A shopping robot's 16 kg battery is changed from below. This part closes the battery's bay and carries the battery, and both are lowered together on a jack.

Datum: inner face of the bay's rear wall, and the cart's centreline.
- Bay: 300.8 long, 286 wide.
- A ledge at each end reaches 24 into the bay, its underside 57 above the floor. Ledge threads: M6 at 13 and 287.8, 110 to each side.
- Battery: base 246 x 272, starting at 27. M6 threads, 14 deep, at 60 and 240, 100 to each side.
- Nothing may hang lower than 50 above the floor.
- Wheel spray and floor dirt below; indoor use.
- 10 a year.

The battery has to come out with its floor, so a flat plate is screwed up against the ledges, with the battery screwed to it from below.

The plate is 5 mm 6061-T6, cut by laser. Strength doesn't set the thickness: 157 N spread over the 275 mm between the ledge screws gives 5.4 N m, and a section 284 wide and 5 thick sees about 5 MPa. The screws set it. Heads must not catch on anything under the cart, so all eight are countersunk M6. Their heads are 3.7 mm deep and need a plate thicker than that. The underside then lies flat at 52 mm.

The plate is 1 mm smaller than the bay on every side, so it goes in without jamming, and its corners are rounded by 6. Four holes meet the ledges and four the battery, all drilled 6.6.

The ledges cover the gap at the ends, but nothing covers it along the sides. Left open, two slits 1 mm wide and 253 long would let spray and dirt up beside the battery. So before the plate is fitted, a strip of closed-cell foam, 4 thick, 10 high and 253 long, is stuck to each side wall between the ledges, with its lower edge 2 below their undersides. The plate laps it by 3 and squeezes it from 10 to 8 high as it is screwed up. The battery stands 7 from the wall, so it passes the foam with 3 to spare.

The model, in CadQuery:

```python
"""Belly plate. The battery stands on it. Once it is unplugged from above, both are lowered out on a jack.

x runs forward, with the inner face of the bay's rear wall at x = 445; y = 0 is the cart's centreline, and z runs up from the floor."""

import cadquery as cq

SIDES = (1, -1)  # left, right
CLEAR = {3: 3.4, 4: 4.5, 5: 5.5, 6: 6.6, 8: 9}  # clearance holes
COUNTERSINK = 13.44  # ISO 10642 M6
FRONT_AXLE = 825
WEB_X = 62
CRADLE_T = 8
BUSH_FLANGE = 3
SHIM_T = 1
WALL_Y = 146
WALL_T = 3
FLOOR_Z = 52
BULKHEAD_T = 5
REAR_BULKHEAD_X = 440
BULKHEAD_GAP = WEB_X + CRADLE_T + BUSH_FLANGE + SHIM_T + 0.2  # from the front axle
BAY_X = (REAR_BULKHEAD_X + BULKHEAD_T, FRONT_AXLE - BULKHEAD_GAP - BULKHEAD_T)  # the battery's bay, open below
BELLY_T = 5
LEDGE_HOLES = [(13, side * 110) for side in SIDES]
BATTERY_SCREWS = [(x, side * 100) for x in (505, 685) for side in SIDES]

INNER_Y = WALL_Y - WALL_T
BELLY_SCREWS = [(end + way * x, y) for end, way in zip(BAY_X, SIDES) for x, y in LEDGE_HOLES]

result = (
    # Its long edges press up against foam strips on the bay's side walls, which shut the gaps there
    cq.Workplane("XY", origin=(BAY_X[0] + 1, 1 - INNER_Y, FLOOR_Z))
    .box(BAY_X[1] - BAY_X[0] - 2, 2 * (INNER_Y - 1), BELLY_T, centered=False)
    .edges("|Z")
    .fillet(6)
    .faces("<Z")
    .workplane(origin=(0, 0, FLOOR_Z))
    .pushPoints(BELLY_SCREWS + BATTERY_SCREWS)
    .cskHole(CLEAR[6], COUNTERSINK, 90)
)
```
